- Closes the top of an air-valve cavity and keeps the moving parts inside from lifting.
- Datum: the ledge it rests on; z up, x along the valve's travel.
- It drops into a pocket 73 long (x = ±36.5), from y = -29 to 35, with 5.5 mm corners.
- A rubber gasket lies in its own recess below the ledge, 58 mm long, from y = -20 to 27.5. The cover must rest on metal and only press the gasket flush.
- Five M4 screws: (-27, -23), (27, -23), (-32, 11), (32, 11), (0, 30.5).
- Inside, a carriage runs along y = 0 with its top at z = -9.5 and pushes up with 12 N. A small slide runs along y = 17 with its top at -15.5 and needs slight play.
- 7 bar underneath.
- Opened by customers for service.
- 5,000 a year.

The air lifts the cover with 58 × 47.5 × 0.7 = 1.9 kN, or about 390 N a screw, which M4 carries easily. A flat plate 6 mm thick sees roughly 0.38 × 0.7 × 47.5² / 6² = 17 MPa, low for die-cast A380.

Two ribs hang from the underside, so no separate hold-downs are needed. The one at y = 0 ends at z = -9.5, where the carriage runs along it. The one at y = 17 ends at -15.2, leaving the small slide 0.3 mm. Both are 36 mm long and 4 mm thick at the root, tapering to leave the die.

The outline is 72 × 63 mm, half a millimetre clear of its pocket all round. The underside is otherwise flat: it lands on the metal ledge, and the gasket's squeeze comes from its recess and not from how hard a customer tightens the screws. The 4.5 mm screw holes are cast in with a slight taper.

CAD program (FreeCAD, mm):

```python
"""Valve cover."""

import math

import FreeCAD as App
import Part
from FreeCAD import Vector

DRAFT = 1.5
LID_Z, LID_L, LID_Y, LID_R, LID_T, LID_HOLE = 57.5, 72, (-28.5, 34.5), 5, 6, 4.5
LID_SCREWS = [(-27, -23), (27, -23), (-32, 11), (32, 11), (0, 30.5)]
FLOOR_Z = 28.2
LID = (LID_L, LID_Y, LID_R)
PLATE_T = 3.8
PLATE_Z = FLOOR_Z + PLATE_T
PILOT_Y = 17
CARRIAGE_TOP = 48
PILOT_H = 10
UP = Vector(0, 0, 1)


def panel(length, ys, radius, z=0):
    """A rounded rectangle, centred in x, between two values of y."""
    x, y0, y1 = length / 2 - radius, ys[0] + radius, ys[1] - radius
    r = radius - abs(z) * math.tan(math.radians(DRAFT))
    return Part.Wire([
        Part.makeLine(Vector(-x, y0 - r, z), Vector(x, y0 - r, z)),
        Part.makeCircle(r, Vector(x, y0, z), UP, 270, 360),
        Part.makeLine(Vector(x + r, y0, z), Vector(x + r, y1, z)),
        Part.makeCircle(r, Vector(x, y1, z), UP, 0, 90),
        Part.makeLine(Vector(x, y1 + r, z), Vector(-x, y1 + r, z)),
        Part.makeCircle(r, Vector(-x, y1, z), UP, 90, 180),
        Part.makeLine(Vector(-x - r, y1, z), Vector(-x - r, y0, z)),
        Part.makeCircle(r, Vector(-x, y0, z), UP, 180, 270),
    ])


def slot(length, width, y, z=0):
    """A slot along x, centred on y, drawn in by the draft at height z."""
    x = (length - width) / 2
    r = width / 2 - abs(z) * math.tan(math.radians(DRAFT))
    return Part.Wire([
        Part.makeLine(Vector(-x, y - r, z), Vector(x, y - r, z)),
        Part.makeCircle(r, Vector(x, y, z), UP, -90, 90),
        Part.makeLine(Vector(x, y + r, z), Vector(-x, y + r, z)),
        Part.makeCircle(r, Vector(-x, y, z), UP, 90, 270),
    ])


cover = Part.makeLoft([panel(*LID), panel(*LID, z=LID_T)], True, True)
cover = cover.makeFillet(0.5, [e for e in cover.Edges if e.CenterOfMass.z > LID_T - 0.001])

ribs = []
for y, top in ((0, CARRIAGE_TOP), (PILOT_Y, PLATE_Z + PILOT_H + 0.3)):  # the carriage runs under one rib, the other keeps the pilot slide down
    ribs.append(Part.makeLoft([slot(36, 4, y, top - LID_Z), slot(36, 4, y)], True, True))
cover = cover.multiFuse(ribs).removeSplitter()

for x, y in LID_SCREWS:
    cover = cover.cut(Part.makeCone(LID_HOLE / 2, LID_HOLE / 2 + 0.2, LID_T, Vector(x, y, 0)))

result = cover
Part.show(result)
```
